Rain, dust and ice on a mast's 90 mm tube must be kept out of the acetal guide bush it slides through, over 845 mm of travel and in frost down to -15 °C. The bush has an inner groove for the wiper, 2 mm wide and 96.4 mm in diameter, and a bore of 90.4 mm; along the tube runs a keyway 6.1 mm wide and 1.8 mm deep, always at the same angle to the bush. Twenty are needed a year, and they should be cheap to replace.

A moulded lip seal would need a tool for 20 pieces a year, and none is sold with a tongue for this keyway. A flat ring laser-cut from 2 mm nitrile sheet does the job and fills the groove's width.

The bore is 89.6 mm, so the rubber grips the tube by 0.2 mm all round. That is enough to wipe and little enough not to hold up a stage that sinks by its own weight. The outside is 95 mm as cut and stretches to 95.4 mm on the tube. That leaves 0.5 mm all round in the groove, so the ring can follow the tube, which can move 0.2 mm aside in the bush. At -15 °C the acetal groove shrinks to 96.0 mm and still leaves 0.3 mm. A ring cut at 96 mm would stretch to 96.4 mm and fill the groove, and in frost the groove would squeeze it onto the tube, which can hold the stage up.

A plain ring would leave the keyway as an open channel into the guide, so this one has a tongue. On the tube the ring's stretch draws the tongue out by 0.2 mm: cut to the keyway's own depth of 1.8 mm, it would stop that far short of the floor and let water past. It therefore reaches 2 mm inside the tube's surface as cut, and the ring's pull lays it on the floor. A longer tongue would stand on the floor and lift the ring, which is only lightly stretched, off the tube on both sides of the keyway. The tongue is 6.5 mm wide, so that it grips each flank by 0.2 mm; at the keyway's own 6.1 mm it would have no grip there. It also keeps the ring from turning.

CAD program (build123d, mm):

```python
"""Wiper 1. A flat rubber ring; its tongue wipes the keyway."""

from build123d import *

TUBE_DS = (100, 90, 80, 70, 60, 50)
WIPER_T = 2
WIPER_W = 3
WIPER_ROOM = 0.5  # left all round in the bush's groove when the ring is stretched over its tube
WIPER_GRIP = 0.2
KEYWAY = (6.1, 1.8)
UP = (Align.CENTER, Align.CENTER, Align.MIN)
CUT = Mode.SUBTRACT


def both(v):
    return -v, v


def block(xs, ys, zs, mode=Mode.ADD):
    with Locations((sum(xs) / 2, sum(ys) / 2, sum(zs) / 2)):
        Box(abs(xs[1] - xs[0]), abs(ys[1] - ys[0]), abs(zs[1] - zs[0]), mode=mode)


def make_ring(bore, d, height):
    with BuildPart() as piece:
        Cylinder(d / 2, height, align=UP)
        Cylinder(bore / 2, height, align=UP, mode=CUT)
    return piece.part


k = 1

r = TUBE_DS[k] / 2
with BuildPart() as wiper:
    add(make_ring(2 * (r - WIPER_GRIP), 2 * (r + WIPER_W - WIPER_ROOM), WIPER_T))
    # the stretch over the tube draws the tongue out by the grip, onto the keyway's floor
    block(both(KEYWAY[0] / 2 + WIPER_GRIP), (r - KEYWAY[1] - WIPER_GRIP, r), (0, WIPER_T))

result = wiper.part
```
